This is the middle gear of a toy's small drive; we need 200,000 a year. It takes 2.5:1 from the gear before it and gives 2.8:1 to the next.

Datum: the inner face of the gearbox's left wall; the right wall is 11.1 mm away. The gear runs loose on a fixed 1.5 mm steel pin.

- Before it: an acetal pinion with 10 teeth, profile shift +0.3, 2.6 to 5.15 mm from the datum, at a centre distance of 8.75 mm.
- After it: an acetal wheel with 28 teeth, shift −0.3, 5.4 to 7.6 mm from the datum, at 9.5 mm.

Both have module 0.5 and 20° teeth. The gear turns at 1,200 rpm in grease, and carries up to 13.5 mN m when the motor stalls. It should run quietly.

The ratios and centre distances call for a 25-tooth wheel and a 10-tooth pinion on one hub. I mould them together in PA6, because unlike plastics wear and squeak less on each other, and both neighbours are acetal.

The wheel is 2.2 mm wide and has a shift of −0.3 to match its partner. The pinion has +0.3, which thickens its teeth and reduces undercut. At a stall its teeth carry 13.5 / 2.5 = 5.4 N. With a form factor of 0.2 that is 5.4 / (2.2 × 0.5 × 0.2) = 25 MPa, which PA6 bears for a short time.

A 4 mm hub runs on to both walls with 0.3 mm of end play in all, so the gear needs no spacers. The 1.65 mm bore leaves 0.15 mm on the pin. A dimple 0.3 mm deep in one end of the hub takes the gate's scar, which then cannot rub on the wall. The hub's end has a radius of only 1.94 mm, which leaves a ring 1.11 mm wide round the bore. The dimple is therefore 0.8 mm wide and centred 1.38 mm from the axis, with 0.15 mm of hub left on either side. One 1.2 mm wide and centred at 1.8 mm would run 0.46 mm past the hub's edge, and a gate at its centre would hang over it. The mould has its gate at the dimple's centre and no wider than 0.5 mm, so that it lies wholly on the hub and 0.15 mm inside the dimple's rim.

The model, in FreeCAD:

```python
"""Second gear. Z runs along the pin, from the left wall to the right one; the datum, the left wall's inner face, is at Z = -10."""

import math
import FreeCAD as App
import Part
from FreeCAD import Vector

MODULE, SHIFT, BACKLASH, FACE = 0.5, 0.3, 0.1, 2.2
GEAR_PLAY = 0.15
DIMPLE_D, DIMPLE_DEPTH, DIMPLE_R = 0.8, 0.3, 1.38  # it keeps the gate's scar below a gear's thrust face, midway between bore and hub's edge
STAGES = [(8, 24), (10, 25), (10, 28), (10, 28)]  # 58.8 : 1
LAYERS = (-9.6, -7.1, -4.6, -2.1)  # where each stage begins along Z
GEAR_PIN_D = 1.5
HUB_D = 4
TROUGH_X = -10
TROUGH_END = 1.1


def slope(degrees):
    return math.tan(math.radians(degrees))


def around(radius, degrees):
    return Vector(radius * math.cos(math.radians(degrees)), radius * math.sin(math.radians(degrees)), 0)


def post(at, d, z0, z1, draft):
    """A round post of diameter d at z0 that narrows toward z1 (a widening pin, if the draft is negative)."""
    height = abs(z1 - z0)
    return Part.makeCone(d / 2, d / 2 - height * slope(draft), height, Vector(*at, z0), Vector(0, 0, 1 if z1 > z0 else -1))


def bore(at, d, z0, z1):
    return Part.makeCylinder(d / 2, z1 - z0, Vector(*at, z0))


def teeth(count, shift, first):
    """The face of an involute spur gear, 20 degrees, with a tooth at the angle first."""
    pitch, pressure = MODULE * count / 2, math.radians(20)
    base, tip, root = pitch * math.cos(pressure), pitch + MODULE * (0.9 + shift), pitch - MODULE * (1.1 - shift)
    involute = lambda a: math.tan(a) - a
    thickness = MODULE * (math.pi / 2 + 2 * shift * math.tan(pressure)) - BACKLASH / 2
    half = lambda r: math.degrees(thickness / (2 * pitch) + involute(pressure) - involute(math.acos(min(base / r, 1))))
    start = max(base, root + 0.05)
    radii, edges = (start, (start + tip) / 2, tip), []
    foot = lambda at, way: around(root, at + way * half(start))
    for k in range(count):
        middle = first + 360 * k / count
        up, down = [[around(r, middle + way * half(r)) for r in radii] for way in (-1, 1)]
        edges += [
            Part.LineSegment(foot(middle, -1), up[0]).toShape(),
            Part.Arc(*up).toShape(),
            Part.LineSegment(up[2], down[2]).toShape(),
            Part.Arc(*down[::-1]).toShape(),
            Part.LineSegment(down[0], foot(middle, 1)).toShape(),
            Part.LineSegment(foot(middle, 1), foot(middle + 360 / count, -1)).toShape(),
        ]
    return Part.Face(Part.Wire(edges))


def spur_gear(stage, hub_ends, bore_d):
    """The wheel of that stage and the pinion of the next, on a hub that reaches almost from wall to wall; Z runs along the pin."""
    count, shoulder = STAGES[stage][1], LAYERS[stage] + FACE
    wheel = teeth(count, -SHIFT, 180 + 180 / count).extrude(Vector(0, 0, FACE))
    wheel.translate(Vector(0, 0, LAYERS[stage]))
    pinion = teeth(STAGES[stage + 1][0], SHIFT, 0).extrude(Vector(0, 0, LAYERS[stage + 1] + FACE + 0.05 - shoulder))
    pinion.translate(Vector(0, 0, shoulder))
    hub = [post((0, 0), HUB_D, shoulder - FACE / 2, end, 0.5) for end in hub_ends]
    part = wheel.multiFuse([pinion, *hub]).removeSplitter()
    top = max(hub_ends)
    part = part.cut(bore((0, 0), bore_d, TROUGH_X - 1, TROUGH_END + 1))
    part = part.cut(bore((DIMPLE_R, 0), DIMPLE_D, top - DIMPLE_DEPTH, top + 1))
    return part.removeSplitter()


HUB_ENDS = (TROUGH_X + 0.15, TROUGH_END - 0.15)

result = spur_gear(1, HUB_ENDS, GEAR_PIN_D + GEAR_PLAY)
Part.show(result)
```
